- Purpose: keep the two side bars of a crawler's lifting arm parallel and tie them together, at two places along the arm.
- The bars' inner faces are 20 apart, the same as the fixed quadrant that they clamp on.
- Bars: 30 high, 6 thick, with a 5.5 hole on their centreline at each place.
- From each side comes an M5 x 12 screw. One also holds a cable clip 1 thick. Clamping force is about 5 kN.
- Along the arm, the quadrant's edge is 29 from the nearer place's axis.
- It works in grease, wet and cold.
- 60 a year.

Length is the one size here that matters: at 20 the bars stay parallel to the quadrant between them. The piece is turned from stainless 303 bar and faced to length at the end, so both faces can be held square. Stainless needs no paint, which would change the length.

One M5 thread runs right through. The screws reach 6 and 5 into it, which leaves 9 between their tips, so they cannot meet. A through thread is also easier to tap and clean than two blind ones.

At 14 across, with 0.5 chamfers, each face presses on about 104 mm2. The screws' 5 kN then give 48 MPa, which the steel bars bear without denting.

The model, in OpenSCAD:

```openscad
// Arm spacer.

$fn = 96;

EDGE = 0.5;  // usual chamfer
ARM_GAP = 20;
ARM_SPACER_D = 14;

bore = 5;
d = ARM_SPACER_D;
length = ARM_GAP;
edge = EDGE;

// Ring about Z, chamfered at all four rims
module ring(bore, d, length, edge) {
    rotate_extrude()
        polygon([
            [bore / 2 + edge, 0],
            [d / 2 - edge, 0],
            [d / 2, edge],
            [d / 2, length - edge],
            [d / 2 - edge, length],
            [bore / 2 + edge, length],
            [bore / 2, length - edge],
            [bore / 2, edge]
        ]);
}

ring(bore, d, length, edge);
```
